A servo motor's rotor has three equal rows of magnets along its shaft. Each row needs a core that carries the magnets and closes the magnetic path between them.

- Shaft seat: 14.03 mm; the core is pressed on and must not slip.
- Eight magnets a row, evenly spaced: flat backs 8 mm wide, 24.8 mm long, 2.5 mm thick in the middle. They are bonded on.
- A band round the magnets has an inner diameter of 25.5 mm.
- The three rows fill 75 mm. A fixture turns each row by 5 degrees from the last.
- Peak torque per row: 1.4 N m, at up to 4,500 rpm.
- The rotor turns with the field, so the flux in the core hardly changes.
- 9,000 a year.

Since the flux hardly changes, eddy currents are small and the core needn't be laminated. A solid piece of soft magnetic sintered steel will do. At 9,000 a year, pressing and sintering give the section directly, with no milling of eight flats.

The section is an octagon, 20.5 mm across flats: 25.5 less two magnets of 2.5. Each flat is about 8.1 mm wide after the corners are rounded by 0.5 mm, just enough for an 8 mm magnet. At the flats, 3.25 mm of iron remains round the bore for the flux.

The core is 25 mm long, a third of the rotor, so the magnets end 0.1 mm inside each face. The bore is reamed to 14.00 mm, because sintering alone doesn't hold a press fit. A 0.3 mm chamfer at one end leads it onto the shaft. The shape has the same section all along, so it leaves the press easily.

CAD program (FreeCAD, mm):

```python
"""Rotor core."""

import math

import FreeCAD as App
import Part
from FreeCAD import Vector

EDGE = 0.3
STACK = 25
POLES = 8
CORE_FLATS = 20.5
CORE_BORE = 14


def core_outline():
    """A flat for each magnet."""
    radius = CORE_FLATS / 2 / math.cos(math.pi / POLES)
    angles = [(2 * i + 1) * math.pi / POLES for i in range(POLES)]
    points = [Vector(radius * math.cos(a), radius * math.sin(a), 0) for a in angles]
    return Part.Face(Part.makePolygon(points + points[:1]))


core = core_outline().extrude(Vector(0, 0, STACK))
corners = [e for e in core.Edges if abs(e.CenterOfMass.z - STACK / 2) < 0.01]
core = core.makeFillet(0.5, corners)

bore = Part.makeCylinder(CORE_BORE / 2, STACK)
countersink = Part.makeCone(
    CORE_BORE / 2, CORE_BORE / 2 + EDGE, EDGE, Vector(0, 0, STACK - EDGE)
)
core = core.cut(bore).cut(countersink)

result = core
Part.show(result)
```
